Please design the block in the middle of a lift carriage; it joins guide, belt and arm. Datum: the guide blocks' mounting face, the rail's centre line and mid-height between the blocks.

Two ball guide blocks sit at heights ±33, each with four M4 threads on a 26 mm square; together they reach to ±63.7. The plate that carries the arm lies parallel, 20 mm out, and bolts through to the same threads. On one side, 17.5 mm from the centre line, sits the belt's clamp, with M3 screws 16 mm out from the datum face at heights ±10 and ±35. At each end of the stroke a 12 mm polyurethane buffer, centred 9 mm out and 7.5 mm off the centre line, must meet this block and never a guide block.

The arm brings 28 N m, the belt 360 N at peak. We build 30 a year.

Guide face, arm plate and belt clamp set a section of 35 × 20 mm, so I look for a bar and not for a milled shape. A piece of 6061-T6 flat bar is sawn to length, drilled, tapped and anodised.

Its length is 130 mm, so each end stands 1.3 mm beyond the guide blocks. The buffers meet these ends and pass the guide blocks 3 mm away.

Eight 4.5 mm holes let the arm plate's screws pass right through into the guide blocks. The block between is squeezed, and the arm's 28 N m goes into the blocks as a couple of 28 / 0.066 = 420 N.

The belt clamp's four M3 threads are 10 mm deep and lie between the through holes in height, so they don't cut into them. They share 360 N, 90 N each. Three 10 mm holes on the centre line take out some weight.

The model, in OpenSCAD:

```openscad
// Carriage core, laid on its guide face: x runs from the rail's centre line toward the belt clamp, y up the mast, z out to the arm plate.

$fn = 96;
eps = 0.01;

SIDES = [-1, 1];
CLEAR_M4 = 4.5;  // ISO 273, medium
BAR = 20;
MAST_X = 185;
SPINE_BACK = MAST_X + BAR;
CARRIAGE_HALF = 65;
BLOCK_AT = 33;
BLOCK_HOLES = 13;
GUIDE_HEIGHT = 28;
CARRIAGE_HOLES = [for (a = SIDES, b = SIDES, c = SIDES) [a * BLOCK_HOLES, b * BLOCK_AT + c * BLOCK_HOLES]];
CORE_X = SPINE_BACK + GUIDE_HEIGHT;
CORE = 20;
CORE_HALF = 17.5;
CORE_LIGHTENING = 10;
CLAMP_ROWS = [224.5, 249];
CLAMP_HOLES = [-35, -10, 10, 35];
CLAMP_TAP = 3;
CLAMP_DEPTH = 10;

module sheet_holes(d, points, thickness) {
    for (p = points)
        translate([p[0], p[1], -eps])
            cylinder(d = d, h = thickness + 2 * eps);
}

// Blind holes into the +x edge
module clamp_holes() {
    for (y = CLAMP_HOLES)
        translate([CORE_HALF - CLAMP_DEPTH, y, CLAMP_ROWS[1] - CORE_X])
            rotate([0, 90, 0])
                cylinder(d = CLAMP_TAP, h = CLAMP_DEPTH + eps);
}

difference() {
    translate([-CORE_HALF, -CARRIAGE_HALF, 0])
        cube([2 * CORE_HALF, 2 * CARRIAGE_HALF, CORE]);
    sheet_holes(CLEAR_M4, CARRIAGE_HOLES, CORE);
    sheet_holes(CORE_LIGHTENING, [for (y = [-BLOCK_AT, 0, BLOCK_AT]) [0, y]], CORE);
    clamp_holes();
}
```
